Pumps leave our works with their ports closed, and this cover keeps dirt out of the suction port, and the last of the test oil in, until the hose is connected; it never holds pressure. It lies on a 2 mm rubber gasket over a port of 63 mm bore, whose flat face has four M12 threads, 18 mm deep, at the corners of an 88.9 x 50.8 mm rectangle centred on the bore. Beyond one long side of that rectangle, towards the pump's housing, the face ends 39 mm from the bore's centre, or 44 mm over its middle 40 mm. It must survive handling and outdoor storage and come off with an ordinary spanner, and we need 3,000 a year.

With no pressure to hold, a flat plate is enough. I cut it by laser from 3 mm S235, so it needs no tool of its own, then tumble it to take off the sharp edges and paint it against rust.

The outline follows the port. Ears of 17 mm radius surround the bolts and leave about 10 mm of metal outside each hole. Between them the edge rises to a rounded crown 55 mm from the centre, which reaches nearly 24 mm past the 31.5 mm radius of the bore. Towards the housing the port's face ends sooner: there the lap that seals is only about 12 mm, enough for oil without pressure, and the crown overhangs the face by about 11 mm. The plate is 123 mm long and 111 mm high.

All four threads get a 13.5 mm hole, though two bolts on a diagonal hold the plate. An M12 x 20 bolt passes 3 mm of steel and 2 mm of rubber and still has 15 mm in the thread, short of its 18 mm end.

CAD program (build123d, mm):

```python
"""Suction blank."""

from build123d import *

SUCTION_BOLTS = (88.9, 50.8)  # SAE J518 code 61, 2 1/2 inch, M12
BLANK_T = 3


def outline(corners):
    """A face from (x, y, radius) corners."""
    with BuildSketch() as face:
        Polygon(*[c[:2] for c in corners], align=None)
        for x, y, r in corners:
            if r:
                fillet(face.vertices().sort_by_distance((x, y, 0))[0], r)
    return face.sketch


def both_sides(half):
    return half + [(-c[0], *c[1:]) for c in reversed(half) if c[0]]


def flange_holes(bolts):
    return [(x * bolts[0] / 2, y * bolts[1] / 2) for x, y in ((1, 1), (-1, -1), (-1, 1), (1, -1))]


def blank_outline(bolts, ear, beside, crown, crown_r):
    """Round ears at the bolts, and a crown over the port."""
    x, y = bolts[0] / 2 + ear, bolts[1] / 2 + beside
    return both_sides([(0, -crown, crown_r), (x, -y, ear), (x, y, ear), (0, crown, crown_r)])


SUCTION_BLANK = (blank_outline(SUCTION_BOLTS, 17, 12, 58, 50), SUCTION_BOLTS, 13.5)


def blank(corners, bolts, hole, thickness, opening=0):
    with BuildPart() as plate:
        with BuildSketch():
            add(outline(corners))
            with Locations(*flange_holes(bolts)):
                Circle(hole / 2, mode=Mode.SUBTRACT)
            if opening:
                Circle(opening / 2, mode=Mode.SUBTRACT)
        extrude(amount=thickness)
    return plate.part


result = blank(*SUCTION_BLANK, BLANK_T)
```
